Waves must not bounce the hinged guide at the front of an anchor bow roller. A spring holds it down, and lets the anchor tip it up.

Distances are from the guide's hinge axle, and sideways from the middle.

- The guide swings up by 87 degrees. Torque: at least 0.25 N m at rest, at most 0.8 N m when up.
- Room for it: the hollow end of a roller on the same axle. The roller's hub is 15 mm across and 39 mm long from the middle. Ribs fill the hollow up to 20 mm, where it is 35 mm across; it widens toward the rim, which ends at 36 mm.
- The guide's leg, 2 mm sheet, has its inner face at 40 mm. Its top edge is free about 31 mm ahead and 17 mm up.
- A steel floor, 29 mm below, begins 11 mm aft.
- The roller must keep turning.
- Fresh water; 12,000 a year.

The hollow is short, so the coil must be short and large in diameter. Music wire of 1.8 mm, with a 21 mm mean diameter and just over 7 turns once in place, is 17 mm long and fits between the ribs and the guide's leg.

Its rate is about 228 N mm per radian. Preloaded by 75 degrees it gives 0.3 N m at rest and 0.65 with the guide up, at 1,130 MPa in the wire. The program draws it with that preload already wound in. It must be coiled with 6.84 turns at a 21.6 mm mean diameter, and with the reaching leg 75 degrees further down: coiled as drawn, it would give nothing at rest. Tipping the guide up closes the bore from 19.2 to about 18.5 mm, still loose round the 15 mm hub, so the roller can turn.

Both legs have to leave through the 4 mm between rim and guide. One starts at the coil's inner end, so it is cranked sideways by two 60 degree bends before it runs down to a 16 mm foot on the floor. The other reaches forward and hooks over the guide's top edge. Neither needs a hole or a screw. It is coiled and bent on a CNC former, then zinc plated and baked straight after, since hydrogen from the plating can crack wire this hard under its standing preload.

The part in CadQuery (millimetres):

```python
"""Guide spring, drawn in place with the guide at rest: already wound by its 75 degree preload, so not the shape to coil.

The origin is the coil's middle, 30.9 mm sideways from the roller's middle and 1.8 mm above the axle. x runs aft, y sideways, z up.
AXLE_Z and the height in GUIDE_SPRING_AT count from the floor's underside.
"""

from math import ceil, cos, radians, sin
import cadquery as cq

CHASSIS_T, SHEET_T = 2.5, 2.0
NOSE_W = 45.5
AXLE_Z = 31.5
GUIDE_PLAY = 1  # a side, for what its legs spring back
GUIDE_W = NOSE_W - CHASSIS_T - GUIDE_PLAY
LARGE_HUB = 7.5
GUIDE_SPRING = (1.8, 10.5, 2.2, 7, 24)  # 0.3 to 0.65 N m; loose round the hub in the large roller's far hollow, clear of the anchor's load
FOOT_R = 7
GUIDE_FOOT = 16
CRANK_AT, CRANK_R, CRANK_ANGLE = 6, 4, 60  # the guide spring's floor leg is cranked out of the hollow
REACH_SLOPE, REACH_L, CATCH_R, CATCH_L = 43, 32.7, 2.3, 6  # its other leg is hooked over the guide's top edge
COIL_PLAY = 0.3  # between the guide spring's coil and the hub


def floor_leg(spring, height):
    """Length of the leg, in the side view, between the coil and the foot that lies on the floor."""
    wire, radius, _, _, slope = spring
    drop = height - CHASSIS_T - wire / 2 - radius * cos(radians(slope)) - FOOT_R * (1 - cos(radians(slope)))
    return drop / sin(radians(slope))


def wound(spring, end):
    """Degrees of coil up to the angle end, which counts about +y from the coil's underside."""
    return 360 * spring[3] + end - spring[4]


def turn(axis, angle):
    """A turn about an axis through the origin."""
    return cq.Location((0, 0, 0), axis, angle)


def coil_ends(spring, end):
    """The wire's section at both ends of the coil: x points to the coil's axis, z along the wire, out of the coil."""
    _, radius, pitch, _, slope = spring
    half = pitch * wound(spring, end) / 720
    first, last = (
        cq.Location((0, y, 0)) * turn((0, 1, 0), angle) * cq.Location((0, 0, -radius)) * turn((0, 1, 0), -90)
        for y, angle in ((-half, slope), (half, end))
    )
    return first * turn((1, 0, 0), 180), last


def bent(at, moves):
    """A wire's line. A move is a straight length, or a bend: radius, angle, and its side in degrees from the section's x."""
    edges = []
    for move in moves:
        start = cq.Plane(at)
        if isinstance(move, tuple):
            radius, angle, side = move
            centre = turn((0, 0, 1), side) * cq.Location((radius, 0, 0))
            at = at * centre * turn((0, 1, 0), angle) * centre.inverse
            edges.append(cq.Edge.makeTangentArc(start.origin, start.zDir, cq.Plane(at).origin))
        else:
            at = at * cq.Location((0, 0, move))
            edges.append(cq.Edge.makeLine(start.origin, cq.Plane(at).origin))
    return cq.Wire.assembleEdges(edges)


def torsion_spring(spring, leg, end, tail):
    """A right-hand coil about y, with a leg down to the floor and a tail."""
    wire, radius, pitch = spring[:3]
    ends = coil_ends(spring, end)
    first, last = map(cq.Plane, ends)
    length = 2 * last.origin.y
    turns = []
    for n in range(ceil(length / pitch)):
        base = cq.Plane((0, first.origin.y + n * pitch, 0), first.xDir * -1, (0, 1, 0))
        helix = cq.Wire.makeHelix(pitch, min(pitch, length - n * pitch), radius)
        turns.extend(helix.moved(base.location).Edges())
    coil = cq.Wire.assembleEdges(turns)
    foot, hook = bent(ends[0], leg), bent(ends[1], tail)

    def rod(plane, path, frenet=False):
        return cq.Workplane(plane).circle(wire / 2).sweep(path, isFrenet=frenet, transition="transformed")

    return rod(first, foot).union(rod(first, coil, frenet=True)).union(rod(last, hook))


COIL_L = GUIDE_SPRING[2] * wound(GUIDE_SPRING, REACH_SLOPE) / 360
GUIDE_SPRING_AT = (0, GUIDE_W - SHEET_T / 2 - CATCH_R - COIL_L / 2, AXLE_Z + GUIDE_SPRING[1] - GUIDE_SPRING[0] / 2 - LARGE_HUB - COIL_PLAY)
CRANK_L = (COIL_L - 2 * CRANK_R * (1 - cos(radians(CRANK_ANGLE)))) / sin(radians(CRANK_ANGLE))
SHIN_L = floor_leg(GUIDE_SPRING, GUIDE_SPRING_AT[2]) - CRANK_AT - 2 * CRANK_R * sin(radians(CRANK_ANGLE)) - CRANK_L * cos(radians(CRANK_ANGLE))
GUIDE_WINDING = (GUIDE_SPRING, [CRANK_AT, (CRANK_R, CRANK_ANGLE, -90), CRANK_L, (CRANK_R, CRANK_ANGLE, 90), SHIN_L, (FOOT_R, GUIDE_SPRING[4], 0), GUIDE_FOOT],
                 REACH_SLOPE, [REACH_L, (CATCH_R, 180, 90), CATCH_L])

result = torsion_spring(*GUIDE_WINDING)
```
